A vertical ram of 225 kg, board included, slides on a carriage, and this part stops it at both ends of travel. It sits on the carriage's 25 mm plate, behind the ram: 40 mm is free in front of the plate, and 42 mm between the guide blocks. It holds two polyurethane bumpers, 35 mm across and 40 mm long with M8 studs of 10 mm, one pointing up and one down. Lugs on the ram meet the bumpers' ends 90 mm above and below the part's middle. Screws can come only from behind the plate, through three 11 mm holes on the part's centre line: 25 and 4 mm below its middle and 17 mm above it, where a key through the beam behind passes under a rack. Take 6 kN up or down, for an impact at 0.3 m/s. Sixty a year.

The gap between the guide blocks leaves room for a solid block and little else. It is sawn from 36 mm square S235 bar, 100 mm long: 3 mm clear on each side, 4 mm in front. With 40 mm bumpers on both ends, that length puts their faces 90 mm from the middle.

Three M10 threads, 23 mm deep at 21 mm pitch, take screws from behind. An M10 × 45 through the 25 mm plate engages by 20 mm. At about 25 kN preload each and a friction of 0.15, the joint holds 11 kN against the 6 kN blow.

Each end has an M8 thread 13 mm deep, 18.5 mm from the plate. There the bumper comes flush with the block's front and clears the plate by 1 mm. The block is drilled in a jig and zinc-plated.

The part in CadQuery (millimetres):

```python
"""Stop block."""

import math
import cadquery as cq


def row(middle, pitch, count):
    return [middle + pitch * (k - (count - 1) / 2) for k in range(count)]


G14, G12 = 13.16, 20.96  # pipe threads G1/4 and G1/2, ISO 228
PITCH = {4: 0.7, 5: 0.8, 6: 1, 8: 1.25, 10: 1.5, 12: 1.75, G14: 1.337, 16: 2, 18: 1, 20: 2.5, G12: 1.814, 22: 1.5}
TAP_DRILL = {4: 3.3, 5: 4.2, 6: 5, 8: 6.8, 10: 8.5, 12: 10.2, G14: 11.8, 16: 14, 20: 17.5}
STOP_BLOCK = (36, 36, 100)
BUMPER = (35, 40)


def blind_thread(plane, origin, depth, d, at):
    drilled = depth + math.copysign(3 * PITCH[d], depth)
    thread = cq.Workplane(plane, origin=origin).pushPoints(at).circle(d / 2).extrude(depth)
    drill = cq.Workplane(plane, origin=origin).pushPoints(at).circle(TAP_DRILL[d] / 2).extrude(drilled)
    return thread.union(drill)


STOP_SCREWS = [(0, z) for z in row(-4, 21, 3)]

w, deep, high = STOP_BLOCK
result = (
    cq.Workplane("XY")
    .box(w, deep, high)
    .translate((0, -deep / 2, 0))
    .cut(blind_thread("XZ", (0, 0, 0), 23, 10, STOP_SCREWS))
)
for way in (-1, 1):
    result = result.cut(
        blind_thread("XY", (0, 0, way * high / 2), -way * 13, 8, [(0, BUMPER[0] / 2 - deep)])
    )
```
